For repairs, an empty 118 kg mobile robot hangs from four vertical slings, and any two of its lifting points must be able to carry it, at 0.58 kN each. Design the piece that carries an M8 eye bolt, with a 20 mm collar and a ring 36 mm across, on the upright steel wall of its box, which is 1.5 mm sheet, backed there from inside by a welded 3 mm steel angle, 72 mm wide and 42 mm high. The sling rises past a light band that stands 12 mm off the wall; the collar seats 24 mm above the box's lower edge, below which the piece may not hang, and it may stand out 50 mm. A 13 mm nut goes on from below with a socket, indoors, on 400 pieces a year.

A flat shelf would bend at the wall, so I fold a channel: a shelf with a cheek down each side. It is laser-cut from 3 mm S235, folded twice, and welded to the box wall.

- The bolt hole, 9 mm, is 27 mm from the wall. The ring then clears the wall by 9 mm whichever way it is turned, and the sling clears the band.
- The moment at the wall is 580 N × 27 mm = 15.7 N m. The 46 × 22 mm channel sees about 22 MPa.
- The cheeks are 40 mm apart inside, which leaves room for a socket on the nut.
- They are 22 mm deep at the wall and end 2 mm above the box's lower edge. Their lower corners slope up from half way out, because the moment falls towards the bolt.
- The shelf stands out 42 mm, so the collar rests on metal all round.

The model, in build123d:

```python
"""Eye bracket. Channel that stands out from the wall along z; its shelf is y = 0."""

from build123d import *

STEEL = 3
EYE_OUT = 27
EYE_BRACKET = (46, 42, 22)
CLEAR = {3: 3.4, 4: 4.5, 5: 5.5, 6: 6.6, 8: 9}  # ISO 273 medium


def discs(plane, *groups):
    """Circles on a plane; each group is a diameter and its centres."""
    with BuildSketch(plane) as sketch:
        for d, centres in groups:
            with Locations(*centres):
                Circle(d / 2)
    return sketch.sketch


def outline(points, plane=Plane.XZ):
    with BuildSketch(plane) as sketch:
        with BuildLine():
            Polyline(*points, close=True)
        make_face()
    return sketch.sketch


def bent(plane, points, t):
    """Section of sheet that lies to the left of the points, bent to an inside radius of its thickness."""
    points = [Vector(p) for p in points]
    ways = [(b - a).normalized() for a, b in zip(points, points[1:])]
    lefts = [Vector(-w.Y, w.X) for w in (ways[0], *ways, ways[-1])]
    others = [p + (a + b) * (t / (1 + a.dot(b))) for p, a, b in zip(points, lefts, lefts[1:])]
    with BuildSketch(plane) as section:
        with BuildLine():
            Polyline(*points, *others[::-1], close=True)
        make_face()
        for p, q, a, b in zip(points[1:], others[1:], ways, ways[1:]):
            outer, inner = (p, q) if a.cross(b).Z > 0 else (q, p)
            fillet(section.vertices().sort_by_distance(outer)[0], 2 * t)
            fillet(section.vertices().sort_by_distance(inner)[0], t)
    return section.sketch


wide, out, high = EYE_BRACKET
with BuildPart() as bracket:
    extrude(bent(Plane.XY, [(wide / 2, -high), (wide / 2, 0), (-wide / 2, 0), (-wide / 2, -high)], STEEL), out)
    extrude(outline([(-high, out / 2), (-3 * STEEL, out), (-high, out)], Plane.YZ), wide, both=True, mode=Mode.SUBTRACT)
    extrude(discs(Plane.XZ, (CLEAR[8], [(0, EYE_OUT)])), STEEL, mode=Mode.SUBTRACT)

result = bracket.part
```
